This is the main spring of a prosthetic foot for a 150 kg user, from the shank round the ankle to the toes. Running puts 2,944 N upward on the toes, about 160 mm ahead of the ankle.

Datum: the top of the adapter's flat rear face, which leans back 4.5 degrees. The adapter is 30 mm wide and 49 mm long there, and a lip 7 mm deep rests on the spring's end. An M10 and an M8 bolt pass through 11 and 36 mm below.

The toes end in two pockets of the sole, 162 mm ahead and 129 mm below, sloping 13.3 degrees. Each takes a tip 5 mm thick, from 4.7 to 17.5 mm off the centreline at its end, and widens outward with it to 20 mm at 24 mm back. The walls between them reach 27 mm back. A second leaf will follow the rear face.

The two sides of the forefoot must give separately on a stone. Salt water. Build 2,000 a year.

At the ankle the toe load makes 2,944 × 0.16 = 471 N m. A carbon and epoxy leaf 40 mm wide and 10 mm thick sees 706 MPa there, before the bend's curvature, against 1,200 MPa. The section falls to 8.5 mm in the clamp, where the second leaf shares the load, and to 5 mm at the tips, where the pockets set it.

Prepreg is cured in a hot press, which sets both faces and so the changing thickness. Most plies run lengthwise, with woven skins and some 45 degree plies against splitting.

A 0.8 mm slit separates the two halves. It ends 125 mm from the tips in a 4 mm hole, which spares the leaf a sharp crack start, and is sawn last. Near the tips it opens to 9.4 mm to clear the walls between the pockets. The bolt holes are 10.2 and 8.2 mm, close enough for the bolts to line up the leaf.

CAD program (CadQuery, mm):

```python
"""Forefoot spring.

X runs across the foot, Y to the heel, Z up from the floor. The datum, the top of the adapter's rear face, lies at Y 25.5, Z 142.4.
"""

import cadquery as cq

LEAN = 4.5
SLOPE = 11.5  # back of the forefoot spring, and the second leaf under it
TOE_SLOPE = 13.3  # top of the forefoot spring
SHANK_T = 8.5
SHANK = cq.Location((0, 12, 143.5), (-LEAN, 0, 0))  # level with the spring's top end, BODY_BACK ahead of the adapter's rear face
INSTEP = cq.Location((0, -70.5, 21.5), (SLOPE, 0, 0))  # under the forefoot spring, where the second leaf ends
TOE = cq.Location((0, -137, 13.1), (TOE_SLOPE, 0, 0))  # top edge of the toe tips
BODY_BACK = 13.5
BOLTS = [(-11, 10, 1.5, 40, 10.2), (-36, 8, 1.25, 35, 8.2)]
LEAF_W = 40
LEAF_CORNER = 3
SEAM_Y = BODY_BACK + SHANK_T
FOREFOOT_TAPER = [(-47, LEAF_W / 2), (-10, 17)]  # height on the shank, half width
TIP_T = 5
TIP_TAPER = [(24, LEAF_W / 2), (0, 17.5)]  # from the tips, half width
SLIT_W, SLIT_END, SLIT_HOLE_D = 0.8, 125, 4
TOE_GAP, TOE_GAP_L, TOE_GAP_POINT, TOE_GAP_R = 9.4, 31, 38.5, 1.1
ACROSS = 50  # reaches past both sides of the foot


def side(frame, y, z):
    """A point of a frame, in the foot's side view."""
    point = (frame * cq.Location((0, y, z))).toTuple()[0]
    return point[1], point[2]


def outline(corners):
    """A sketch with corners (u, v, radius); a radius of 0 stays sharp."""
    points = [c[:2] for c in corners]
    sketch = cq.Sketch().polygon(points + points[:1])
    for u, v, radius in corners:
        if radius:
            sketch = sketch.reset().vertices(cq.selectors.NearestToPointSelector((u, v, 0))).fillet(radius)
    return sketch.reset()


def both_sides(half):
    """Corners of one half, followed by their mirror images."""
    return half + [(-x, y, radius) for x, y, radius in reversed(half)]


FOREFOOT_FRONT = [(*side(SHANK, BODY_BACK, 0), 0), (*side(SHANK, BODY_BACK, -59), 45), (*side(TOE, 174, 0), 19.5), (*side(TOE, 0, 0), 0)]
FOREFOOT_BACK = [(*side(SHANK, SEAM_Y, 0), 0), (*side(SHANK, SEAM_Y, -55), 38), (*side(INSTEP, 119, 0), 28.5), (*side(INSTEP, -5, 0), 150),
                 (*side(TOE, 30, -TIP_T), 100), (*side(TOE, 0, -TIP_T), 0)]
TOE_GAP_LINE = [(TOE_GAP / 2, -5, 0), (TOE_GAP / 2, TOE_GAP_L, 8), (0, TOE_GAP_POINT, TOE_GAP_R), (-TOE_GAP / 2, TOE_GAP_L, 8), (-TOE_GAP / 2, -5, 0)]


def end_outline(taper, corner=LEAF_CORNER):
    """A leaf's face, with its end at the origin: full width up to the taper, narrower beyond it."""
    half = [(LEAF_W / 2, -200, 0), *[(width, z, 0) for z, width in taper], (taper[-1][1], 0, corner)]
    return outline(both_sides(half))


def tip_half_width(y):
    (full_y, full), (_, narrow) = TIP_TAPER
    return narrow + (full - narrow) * y / full_y


def bolt_planes(y):
    """Where the shank bolts cross the stack at y; Z points to the rear."""
    return [cq.Plane(SHANK * cq.Location((0, y, bolt[0]), (-90, 0, 0))) for bolt in BOLTS]


leaf = cq.Workplane("YZ").placeSketch(outline(FOREFOOT_FRONT + FOREFOOT_BACK[::-1])).extrude(LEAF_W / 2, both=True)
shank_face = cq.Plane(SHANK * cq.Location((0, 0, 0), (90, 0, 0)))
leaf = leaf.intersect(cq.Workplane(shank_face).placeSketch(end_outline(FOREFOOT_TAPER)).extrude(200, both=True))

# tips: narrowed outside, parted inside, and slit up to the relief hole
toe = cq.Workplane(cq.Plane(TOE))
tip_side = (
    toe.polyline([*[(tip_half_width(y), y) for y in (-5, 30)], (ACROSS, 30), (ACROSS, -5)])
    .close()
    .extrude(12, both=True)
)
leaf = (
    leaf.cut(tip_side)
    .cut(tip_side.mirror("YZ"))
    .cut(toe.placeSketch(outline(TOE_GAP_LINE)).extrude(12, both=True))
    .cut(toe.center(0, SLIT_END / 2).rect(SLIT_W, SLIT_END).extrude(12, both=True))
    .cut(toe.center(0, SLIT_END).circle(SLIT_HOLE_D / 2).extrude(12, both=True))
)

for plane, bolt in zip(bolt_planes(SEAM_Y), BOLTS):
    leaf = leaf.cut(cq.Workplane(plane).circle(bolt[4] / 2).extrude(-(SHANK_T + 1)))

result = leaf
```
